The jaw opening of these locking pliers is set by finger and thumb, with a screw at the end of the handle. Measure from the rear face of the handle's threaded neck, forward positive.

The neck is tapped M8 x 1.25 over 10.8 mm; ahead of it is a plain 8.8 mm bore. The tip works between 10.7 mm, for the largest filter, and 40.7 mm, for the smallest. While the tool is open it may be turned in 8 mm further. The rounded end of a strut, 4 mm wide, rocks on the tip and pushes the screw rearward with up to 4 kN. At least 8 mm of thread must stay engaged, and the setting mustn't creep. Fingers will be oily. Quantity: 50,000 a year.

Furthest in, the tip stands 48.7 mm ahead of the neck's face. A shank of 52 mm therefore keeps the head clear by 3.3 mm. At the other end of the travel 10 mm of thread still holds.

The screw is 23MnB4, cold headed, with thread and knurl rolled, then hardened and plated. At this volume that beats turning, and it sets the shape: a plain cylindrical head, 14 mm across and 5.5 mm long, with a knurled rim for oily fingers. The thread stops 2.5 mm short of the head.

The point is flat, so the strut's round end can rock on it, and a 0.6 mm chamfer helps the thread to start. Over the 36.6 mm² of an M8 thread, 4 kN is 109 MPa. The thread climbs at only about 3 degrees, too little for the load to turn it back.

CAD program (CadQuery, mm):

```python
"""Adjusting screw. Z runs rearward from the point, at 0, to the head; it isn't measured from the neck's face."""

import cadquery as cq

THREAD = 8
SCREW_LENGTH = 52
KNOB_D = 14
KNOB_LENGTH = 5.5
SCREW_EDGE = 0.6

result = (
    cq.Workplane("XY")
    .circle(THREAD / 2)
    .extrude(SCREW_LENGTH)
    .faces("<Z")
    .edges()
    .chamfer(SCREW_EDGE)
    # knurled rim
    .faces(">Z")
    .workplane()
    .circle(KNOB_D / 2)
    .extrude(KNOB_LENGTH)
    .edges("%CIRCLE")
    .filter(lambda e: e.Center().z > SCREW_LENGTH - 1)
    .fillet(SCREW_EDGE)
)
```
